Level plate that rises with a 600 kg rack. Datum: the lift axis; x across, y to the rear, in mm.
- On top: slewing ring, its inner race bore 232 and outside 294, its toothed race 365 outside and 6 clear of the plate; twelve M8 x 35 on a 258 circle from 15°; 19 of each screw reaches below the plate's top.
- Turning gearmotor below, its pinion meshing with the ring: axis (0, 210), pilot 50, four M5 on 70.
- Four lugs below: M8 at (±79, ±173), 6 mm dowels at (±79, ±107). Each pushes up to 4.7 kN, on a line through (±99, ±140).
- Two 20 mm guide posts below, M8 in their ends: (-70, -227), (70, 227). Round each, four bushing screws on a 43 circle are tightened from above.
- Cover pillars, M5: (±104, ±172). M12 sensor: (-103, 0).
- A camera looks up through the middle, at least 100 clear.
- Room: 435 by 511.
- Made 1,000 times a year.

Everything that rises hangs on this plate, so it should be light and keep the gear's centre distance true. I use 20 mm 6061-T6 plate, laser cut, drilled and tapped in a jig, then anodised. The ring's spigot and the gearmotor's 50 mm pilot are milled in one set-up, which holds the 210 mm between them.

The ring's seat is cut 3 mm deep and leaves a 231.85 mm spigot. Under it 17 mm remain, so the M8 screws have 16 mm of thread, two diameters in aluminium.

The lugs' push runs about 43 mm outside the ring's screws. 4.7 kN × 43 mm over a strip 60 wide and 17 thick gives 70 MPa, which 6061-T6 bears.

Posts sit in 10 mm deep, 20 mm seats. Eight 10 mm holes let a key reach the bushing screws. The middle hole is 150 mm, and the outline, 312 by 504 mm, narrows toward the ends.

CAD program (CadQuery, mm):

```python
"""Lift frame."""

from math import cos, radians, sin
import cadquery as cq


def ring(diameter, count, start=0):
    """Points on a bolt circle."""
    return [polar(diameter / 2, start + k * 360 / count) for k in range(count)]


def polar(radius, angle):
    return radius * cos(radians(angle)), radius * sin(radians(angle))


def grid(xs, ys):
    return [(x, y) for x in xs for y in ys]


def about(centre, points):
    return [(centre[0] + x, centre[1] + y) for x, y in points]


def both(half):
    """A symmetric outline from its half on +x."""
    return [*half, *[(-x, y) for x, y in reversed(half)]]


SIDES = (1, -1)  # left, right
SKIRT_Y = 257
MODULE = 2.5
RING_TEETH = 144
PINION_TEETH = 24
RACE_D = 294
RING_BORE = 232
RING_BOLTS = ring(258, 12, 15)
RING_SEAT = 3
RING_PLAY = 0.15
PINION_AT = (0, MODULE * (RING_TEETH + PINION_TEETH) / 2)
TURN_PILOT, TURN_BOLTS = 50, ring(70, 4, 45)
TURN_HOLES = about(PINION_AT, TURN_BOLTS)
SKIRT_BOLTS = grid((-104, 104), (-172, 172))
HOME_AT = (-103, 0)
LUG_Y = 140
LEVER_X = 112
LEVER_T = 15
ROD_T = 12
COLLAR_T = 6
END_PLAY = 0.8
ROD_OFF = COLLAR_T + END_PLAY
LUG_X, LUG_REACH = LEVER_X - 2 * ROD_OFF - ROD_T, 33
DOWEL_D = 6
LIFT_T = 20
LIFT_HOLE = 150
LUG_HOLES, LUG_DOWELS = [[(s * (LUG_X - LEVER_T / 2), end * (LUG_Y + out * LUG_REACH)) for end in (-1, 1) for s in SIDES] for out in SIDES]
LUG_SINK, TURN_SINK = 9, 6  # counterbores
POSTS = [(-70, -227), (70, 227)]
POST_D = 20
POST_SEAT = 10
GUIDE_BOLTS = ring(43, 4, 45)
DRIVER_WAY = 10
GUIDE_WAYS = [p for post in POSTS for p in about(post, GUIDE_BOLTS)]


def bore(body, diameter, z0, z1, points=((0, 0),)):
    tool = (
        cq.Workplane("XY", origin=(0, 0, z0))
        .pushPoints(list(points))
        .circle(diameter / 2)
        .extrude(z1 - z0)
    )
    return body.cut(tool)


def lift_frame_blank():
    quarter = [(100, SKIRT_Y - 5), (122, 185), (122, 112), (156, 50)]
    blank = (
        cq.Workplane("XY")
        .polyline(both([*[(x, -y) for x, y in quarter], *reversed(quarter)]))
        .close()
        .extrude(LIFT_T)
        .edges("|Z")
        .fillet(20)
    )
    window = (
        cq.Workplane("XY")
        .center(8, -198)
        .rect(76, 64)
        .extrude(LIFT_T)
        .edges("|Z")
        .fillet(20)
    )
    blank = blank.cut(window)
    blank = bore(blank, LIFT_HOLE, 0, LIFT_T)
    return bore(blank, TURN_PILOT, 0, LIFT_T, [PINION_AT])


frame = lift_frame_blank()
seat = (
    cq.Workplane("XY", origin=(0, 0, LIFT_T))
    .circle(RACE_D / 2 + 2)
    .circle((RING_BORE - RING_PLAY) / 2)
    .extrude(-RING_SEAT)
)
frame = frame.cut(seat)
for d, points in ((8, RING_BOLTS), (9, POSTS), (12, [HOME_AT]), (DOWEL_D + 0.2, LUG_DOWELS), (5, SKIRT_BOLTS), (DRIVER_WAY, GUIDE_WAYS)):
    frame = bore(frame, d, 0, LIFT_T, points)
frame = bore(frame, POST_D, 0, POST_SEAT, POSTS)
frame = (
    frame.faces(">Z")
    .workplane(origin=(0, 0, LIFT_T))
    .pushPoints(LUG_HOLES)
    .cboreHole(9, 15, LUG_SINK)
)
frame = (
    frame.faces(">Z")
    .workplane(origin=(0, 0, LIFT_T))
    .pushPoints(TURN_HOLES)
    .cboreHole(5.5, 10, TURN_SINK)
)

result = frame
```
